Single-acting lift cylinder of a balanced arm: air pulls the rod in, and the other side breathes freely. Design the piston; 60 are needed a year.

- Barrel bore 160, hard anodised aluminium, which no metal may touch.
- Air at up to 0.7 MPa on the rod's side; the piston passes 13.5 kN to the rod.
- Rod 32 mm, with an M16 thread in its end face and an O-ring 4 to 8 mm from that end. The joint must not leak.
- Seal: 160 x 145, for a groove 8 wide.
- Guide band: 11.8 wide, 1.55 thick, for a groove 12 wide.
- Both end faces carry bonded rubber rings: 46 to 92 mm in diameter on the rod's side, 80 to 152 on the other. Nothing may stand proud of the faces.
- Length 45 at most. Low friction matters, as the load is moved by hand.

The piston should be light and round, with true grooves. I turn it from 6061-T6 bar, cutting the grooves and the rod's seat in one chucking so that they are concentric.

It is 159 across, 0.5 clear of the barrel all round, and 40 long. The guide band sits in a groove 1.1 deep on the vented side, and stands proud of it; only band and seal touch the bore. The seal's groove, with a root of 145, is nearer the air.

Air pushes the piston off the end of the rod, so the centre screw carries the load: 13.5 kN on an M16 is 86 MPa.

The rod enters a 32 mm seat 14 deep, which centres it and gives its O-ring a bore to seal in. From the other side a pocket 26 across and 17 deep sinks the screw's 16 mm head. A web 9 mm thick remains between the two. Both faces stay flat for the rubber rings.

CAD program (build123d, mm):

```python
"""Piston."""

from build123d import *

M4, M5, M6, M8, M10, M12, M16, M20 = (4, 0.7), (5, 0.8), (6, 1), (8, 1.25), (10, 1.5), (12, 1.75), (16, 2), (20, 2.5)
CLEAR = {M4: 4.5, M5: 5.5, M6: 6.6, M8: 9, M10: 11, M12: 13.5, M16: 17.5, M20: 22}
LEAD_IN = 0.5
SHOULDER_R, FILLET = 1.2, "fillet"  # the radius of corners marked FILLET; the piston has none
BORE = 160
ROD_D = 32
PISTON_T = 40
ROD_SEAT = 14
SECTIONS = []


def outline(*points):
    """A closed outline; a third number rounds that corner."""
    with BuildSketch() as sketch:
        with BuildLine():
            Polyline(*[p[:2] for p in points], close=True)
        make_face()
        for x, y, radius in (p for p in points if len(p) == 3):
            fillet(sketch.vertices().sort_by_distance((x, y, 0))[0], radius)
    return sketch.sketch


def half_section(*points):
    """The half section of a turned piece as (diameter, z); a third number chamfers that corner, and FILLET rounds it."""
    plain, corners = [Vector(p[0] / 2, p[1]) for p in points], []
    for k, p in enumerate(points):
        here, beside = plain[k], (plain[k - 1], plain[(k + 1) % len(plain)])
        if p[2:] == (FILLET,):
            corners.append((here.X, here.Y, SHOULDER_R))
        else:
            corners += [(v.X, v.Y) for v in ([here + (v - here).normalized() * p[2] for v in beside] if len(p) == 3 else [here])]
    SECTIONS.append([corner[:2] for corner in corners])
    return Plane.XZ * outline(*corners)


GUIDE_RING, PISTON_SEAL, PISTON_SCREW_SEAT = (BORE - 3.2, 5, 12), (BORE - 15, 25, 8), 17  # root diameter, z and width of the grooves

d = BORE - 1
grooves = [p for root, z, width in (GUIDE_RING, PISTON_SEAL) for p in ((d, z), (root, z), (root, z + width), (d, z + width))]
with BuildPart() as part:
    revolve(half_section((26, 0, LEAD_IN), (d, 0, 1), *grooves, (d, PISTON_T, 1), (ROD_D, PISTON_T, 1), (ROD_D, PISTON_T - ROD_SEAT), (CLEAR[M16], PISTON_T - ROD_SEAT),
                         (CLEAR[M16], PISTON_SCREW_SEAT), (26, PISTON_SCREW_SEAT)), Axis.Z)

result = part.part
```
